This is the handle that a cook holds while cranking a pasta machine. It turns freely on the crank's end.

Datum: the point where the crank's last bend ends and its straight outer leg begins.

- Leg: 8 mm plated steel rod, 83.3 mm long.
- A domed steel cap, 16 mm in diameter, is pushed on the rod's end once the handle is on. It occupies 79.3 to 85.6 mm from the datum, and must keep the handle from moving either way.
- A round plastic plug, 19.8 mm across and 2.5 mm thick, will be welded in to hide the cap.
- A whole adult hand must fit, and it must not slip with floury fingers.
- Force: 33 N in use, 100 N in a shove.
- Wiped, never washed.
- 50,000 a year.

A hollow, ribbed shape at this volume is injection moulded; ABS is tough and welds well to a plug.

The grip is 100 mm long and starts 4.5 mm past the bend. A large man's palm is about 95 mm across. On the brief's leg the grip could be only 84 mm long, and some 11 mm of his palm would hang over the end. The crank's designer is therefore asked for a leg 16 mm longer, 99.3 mm, which puts the cap 95.3 to 101.6 mm from the datum. The grip is drawn for that leg and doesn't fit the shorter one. Six ribs, 26.5 mm across their crests, stop floury fingers from slipping. A nose tapers to 18 mm toward the crank. Its 26.7 mm shoulder is where the mould parts, and behind it the body has its own draft, half a degree or more.

Solid, the grip would sink as it cooled. It is therefore hollow, with a wall of 2.5 mm just before the plug's recess, thicker toward the nose. An 8.3 mm bore in the nose runs on the rod, and four webs guide the rest. Draft widens their clearance from 0.15 mm to about 1 mm, so the outer end has some rock.

The webs stop 0.4 mm short of the steel cap, and the plug's recess, 20 mm wide, leaves 0.4 mm beyond it. The cap thus holds the grip both ways, and passes through the recess at assembly.

The model, in CadQuery:

```python
"""Grip. z = 0 is its nose end, 4.5 mm past the brief's datum; z runs outward along the rod."""

import math

import cadquery as cq

GRIP_L, GRIP_D, GRIP_NOSE_D, GRIP_CONE, GRIP_CORE_D, GRIP_BAND = 100, 26.5, 18, 24, 23.5, 12  # long enough for a 95 mm palm; needs a 99.3 mm leg
GRIP_RIBS, GRIP_RIB_R, GRIP_MOUTH_D, GRIP_MOUTH_L = 6, 2, 13, 4
GRIP_WALL, GRIP_BORE, GRIP_WEBS, GRIP_WEB_T, GRIP_PLAY = 2.5, 8.3, 4, 2, 0.4
GRIP_DRAFT = 0.7  # in mm on the radius, behind the nose
PLUG_D = 20
PLUG_T = 2.5
AXLE_CAP_H = 6.3
GRIP_SEAT = GRIP_L - PLUG_T - AXLE_CAP_H - 2 * GRIP_PLAY


def turned(points):
    """A solid about z through points (radius, z)."""
    return cq.Workplane("XZ").polyline(points).close().revolve(360, (0, 0, 0), (0, 1, 0))


def grip_hollow():
    """The room inside the grip, between the webs that run on the crank."""
    inside, floor = GRIP_CORE_D / 2 - GRIP_WALL, GRIP_MOUTH_L + GRIP_WALL
    hollow = turned([(0, floor), (GRIP_NOSE_D / 2 - 1.5, floor), (inside - GRIP_DRAFT, GRIP_CONE), (inside, GRIP_L - PLUG_T),
                     (PLUG_D / 2, GRIP_L - PLUG_T), (PLUG_D / 2, GRIP_L), (0, GRIP_L)])
    hollow = hollow.faces("<Z").edges().fillet(1)

    # each web narrows towards its top and leans away from the crank
    foot = (GRIP_WEB_T + 0.5) / 2
    top = foot - GRIP_SEAT / math.tan(math.radians(89.5))
    near, far = GRIP_BORE / 2, GRIP_BORE / 2 + inside
    lean = GRIP_SEAT * math.tan(math.radians(0.55))
    side = (
        cq.Workplane("XZ")
        .polyline([(near, 0), (far, 0), (far, GRIP_SEAT), (near + lean, GRIP_SEAT)])
        .close()
        .extrude(GRIP_WEB_T, both=True)
    )
    web = (
        cq.Workplane("YZ")
        .polyline([(-foot, 0), (foot, 0), (top, GRIP_SEAT), (-top, GRIP_SEAT)])
        .close()
        .extrude(far)
        .intersect(side)
    )
    for i in range(GRIP_WEBS):
        hollow = hollow.cut(web.rotate((0, 0, 0), (0, 0, 1), i * 360 / GRIP_WEBS))
    return hollow


def grip_outside():
    core = GRIP_CORE_D / 2
    body = turned([(0, 0), (GRIP_NOSE_D / 2, 0), (GRIP_D / 2 + 0.1, GRIP_CONE - 1.5), (GRIP_D / 2 + 0.1, GRIP_CONE),
                   (core + GRIP_DRAFT, GRIP_CONE), (core, GRIP_L), (0, GRIP_L)])
    body = body.faces("<Z").edges().fillet(2)
    body = body.faces(">Z").edges().fillet(1.5)
    rib = cq.Solid.makeCone(GRIP_RIB_R, GRIP_RIB_R - 0.56, GRIP_L - GRIP_CONE - GRIP_BAND)
    ribs = (
        cq.Workplane("XY", origin=(0, 0, GRIP_CONE))
        .polarArray(GRIP_D / 2 - GRIP_RIB_R, 0, 360, GRIP_RIBS)
        .eachpoint(lambda loc: rib.moved(loc), useLocalCoordinates=True)
    )
    return body.union(ribs)


mouth = cq.Workplane(obj=cq.Solid.makeCone(GRIP_MOUTH_D / 2, GRIP_MOUTH_D / 2 - 0.3, GRIP_MOUTH_L))
bore = cq.Workplane("XY").circle(GRIP_BORE / 2).extrude(GRIP_MOUTH_L + GRIP_WALL)

result = grip_outside().cut(grip_hollow()).cut(mouth).cut(bore)
```
